Behind the carriage of a gantry machining centre, a level shelf carries the cross drive. Two webs keep the shelf square to the upright carriage plate. Design the web; 80 are needed a year.

Put the datum in the inner corner, where the shelf's top meets the plate's back. The shelf runs 237 back and the plate 350 up. Screws come through both: M8 through the shelf at 40 and 110 behind the corner, and M8 through the plate at 40 and 110 above it. Each reaches 14 into the web. Neighbouring parts leave 22 either side of the web's middle plane.

The drive's helical pinion, 178 behind the plate, pushes the shelf up or down with 1.7 kN including the drive's weight. It sits beside one web, so let one web take it all. The whole carriage accelerates hard, so mass counts.

I treat the web as a bracket in which the screws are the weak point. The load makes 1,700 x 178 = 303,000 N mm. The upper plate screw is 110 above the shelf's top; if it alone resisted on that lever it would pull 2.8 kN, or 75 MPa in an M8. That is comfortable, so two screws per edge are enough.

The plate is 6061, 20 thick: that leaves 6 mm of metal each side of an M8 thread cut into the edge. Legs of 150 reach 40 past the outer screws. The sloping edge runs between two 25 mm lands and removes metal that carries little.

It is routed from precision plate, whose faces need no further work. The two screwed edges must be square to each other, because they set the shelf's angle; both are cut in the same set-up. The threaded holes are 22 deep, 8 beyond the screws' ends.

The part in CadQuery (millimetres):

```python
"""Carriage web, drawn lying flat: from the inner corner x runs back along the shelf and y up the plate.
z is the thickness, with the web's middle plane at z = 10."""

import cadquery as cq

PLATE_T = 20
WEB = 150
WEB_HOLES = (40, 110)

hole_points = [(p, PLATE_T / 2) for p in WEB_HOLES]

part = (
    cq.Workplane("XY")
    .polyline([(0, 0), (WEB, 0), (WEB, 25), (25, WEB), (0, WEB)])
    .close()
    .extrude(PLATE_T)
    .edges("|Z")
    .fillet(2)
)
part = part.cut(cq.Workplane("XZ").pushPoints(hole_points).circle(8 / 2).extrude(-22))
part = part.cut(cq.Workplane("YZ").pushPoints(hole_points).circle(8 / 2).extrude(22))

result = part
```
